The bell joins the shaft, magnets and propeller of a small outrunner motor that runs at 30,000 rpm loaded and, on a full 25.2 V battery, 46,600 rpm free; 1,000 are made a year. With heights from the motor's underside, it presses onto a 5.53 mm shaft seat above a collar at 15.5 mm, carries a steel ring of 27.6 mm outside and 25.2 mm bore from 5.3 to 15 mm, and offers the 13 mm propeller hub a seat at 19 mm that must pass 0.2 N m. Inside the ring sit fourteen magnets, 20 degrees wide and 1.4 mm thick, with their tops at 13.55 mm, round a 22 mm stator whose coils reach 14.6 mm and need cooling air.

At this speed the bell must be light and run true, so it is turned from 7075-T6 bar, then milled and anodised.

A 25.24 mm spigot presses into the ring and centres it. The spigot also places the magnets: fourteen notches leave narrow fingers 1.5 mm long, and each magnet stops on the floor between two of them. That sets pitch and height without a jig.

The ceiling is at 15.5 mm, level with the shaft's collar and 0.9 mm above the coils. Six windows in the top leave six spokes and let air through the winding.

The propeller seat is 12 mm across, with twelve radial grooves 0.3 mm deep. Their edges bite into the plastic hub when the nut is tightened, so the torque doesn't rest on friction alone. The 5.5 mm bore is a 0.03 mm press on the shaft.

The part in CadQuery (millimetres):

```python
"""Bell. The spigot centres the flux ring; its fingers space the magnets, which stop on the floors between them."""

import math
import cadquery as cq

CHAMFER = 0.3
STATOR_H = 7
STATOR_Z = 6.3
POLES = 14
MAGNET_H = 7.5
MAGNET_ARC = 20
MAGNET_Z = STATOR_Z + (STATOR_H - MAGNET_H) / 2
RING_D, RING_BORE, RING_Z, RING_H, RING_PRESS = 27.6, 25.2, 5.3, 9.7, 0.04
BELL_Z = RING_Z + RING_H
NOTCH_Z, NOTCH_ARC, FINGER_H = MAGNET_Z + MAGNET_H, MAGNET_ARC + 0.4, 1.5  # a seat for each magnet in the bell's spigot
BELL_RIM = NOTCH_Z - FINGER_H
BELL_CEILING, BELL_TOP, BELL_SEAT_D, BELL_INSIDE_D, BELL_BORE = 15.5, 19, 12, 23.6, 5.5
SPOKES, SERRATIONS, SERRATION_DEPTH = 6, 12, 0.3
BELL_WINDOW = [(5.6, -2.1, 1.2), (10.6, -5, 1.2), (12.1, 0, 10), (10.6, 5, 1.2), (5.6, 2.1, 1.2)]


def outline(corners):
    """A sketch from corners (x, y, radius), each rounded by a tangent arc."""
    points = [(x, y) for x, y, _ in corners]
    sketch = cq.Sketch().polygon([*points, points[0]])
    for x, y, radius in corners:
        sketch = sketch.reset().vertices(cq.selectors.NearestToPointSelector((x, y, 0))).fillet(radius)
    return sketch.reset()


def cut_around(body, tool, count, step):
    """Cut the tool from the body count times, turned about Z by step degrees each time."""
    for k in range(count):
        body = body.cut(tool.rotate((0, 0, 0), (0, 0, 1), k * step))
    return body


BELL_OUTSIDE = [(BELL_SEAT_D / 2, BELL_TOP), (RING_D / 2 - 1.3, BELL_Z + 1.9), (RING_D / 2, BELL_Z + 0.8)]

spigot, bore, inside = (RING_BORE + RING_PRESS) / 2, BELL_BORE / 2, BELL_INSIDE_D / 2
bell = (
    cq.Workplane("XZ")
    .polyline([(bore, BELL_TOP), *BELL_OUTSIDE, (RING_D / 2, BELL_Z), (spigot, BELL_Z), (spigot, BELL_RIM + CHAMFER), (spigot - CHAMFER, BELL_RIM),
               (inside, BELL_RIM), (inside, BELL_CEILING - 1), (inside - 1, BELL_CEILING), (bore + CHAMFER, BELL_CEILING), (bore, BELL_CEILING + CHAMFER)])
    .close()
    .revolve(360, (0, 0, 0), (0, 1, 0))
)

c, s = math.cos(math.radians(NOTCH_ARC / 2)), math.sin(math.radians(NOTCH_ARC / 2))
notch = (
    cq.Workplane("XY")
    .polyline([(r * c, side * r * s) for r, side in ((inside - 1, -1), (RING_D / 2, -1), (RING_D / 2, 1), (inside - 1, 1))])
    .close()
    .extrude(NOTCH_Z)
)
bell = cut_around(bell, notch, POLES, 360 / POLES)

window = cq.Workplane("XY").placeSketch(outline(BELL_WINDOW)).extrude(BELL_TOP)
bell = cut_around(bell, window, SPOKES, 360 / SPOKES)

# serrations that bite into the propeller's hub
serration = (
    cq.Workplane("XY")
    .box(BELL_SEAT_D + 4, *[SERRATION_DEPTH * math.sqrt(2)] * 2)
    .rotate((0, 0, 0), (1, 0, 0), 45)
    .translate((0, 0, BELL_TOP))
)
bell = cut_around(bell, serration, SERRATIONS // 2, 360 / SERRATIONS)

result = bell
```
